Our chiller's water tank is filled through a neck with a coarse outside thread, 53 across, 3 pitch and 15 long from the rim. It needs a cap that a wet hand can undo.

With the rim as datum, a steel hatch lies 6 above. A round well surrounds the neck, with a wall 50 from its axis, and the fingers must fit between. The tank works without pressure, but when a tool fills, the level can fall by 5 L/min; the suction inside may then reach 5 kPa. Contents are pure water or 30% glycol, 10 to 30 °C. Order quantity: 1,000 a year.

Polypropylene stands water and glycol and is tough enough for a thread that is used often. The cap is injection moulded, and the core with the thread unscrews out of it.

The skirt reaches 13.5 mm down the neck, over four turns of the thread. The roof is 2.5 mm thick and its underside seats on the rim, so 3.5 mm stays free under the hatch.

Eighteen ribs round the outside give a wet hand its grip. They taper toward the top, as the mould needs. Over the ribs the cap is 61 mm across, which leaves 19 mm to the well's wall for the fingers.

A 1.5 mm hole in the roof lets the tank breathe. At 5 L/min the air passes it at about 80 m/s and the suction is some 4 kPa, inside the limit, while the hole stays small enough to keep most dust out.

The model, in FreeCAD:

```python
"""Tank cap. Its roof's underside, at z = 0, seats on the neck."""

import FreeCAD as App
import Part
from FreeCAD import Vector

NECK = (53, 3)


def rod(d, z0, z1):
    return Part.makeCylinder(d / 2, z1 - z0, Vector(0, 0, z0))


cap = Part.makeCone(NECK[0] / 2 + 3.5, NECK[0] / 2 + 3.1, 16, Vector(0, 0, -13.5))
top_edge = max(cap.Edges, key=lambda e: e.CenterOfMass.z)
cap = cap.makeFillet(1.5, [top_edge])

# grip ribs
rib = Part.makeCone(1.5, 1.2, 14, Vector(NECK[0] / 2 + 2.7, 0, -13.5))
ribs = [rib.rotated(Vector(0, 0, 0), Vector(0, 0, 1), i * 360 / 18) for i in range(18)]
cap = cap.multiFuse(ribs).removeSplitter()

cap = cap.cut(rod(NECK[0], -14, 0))
cap = cap.cut(rod(1.5, 0, 3))  # breather

result = cap
Part.show(result)
```
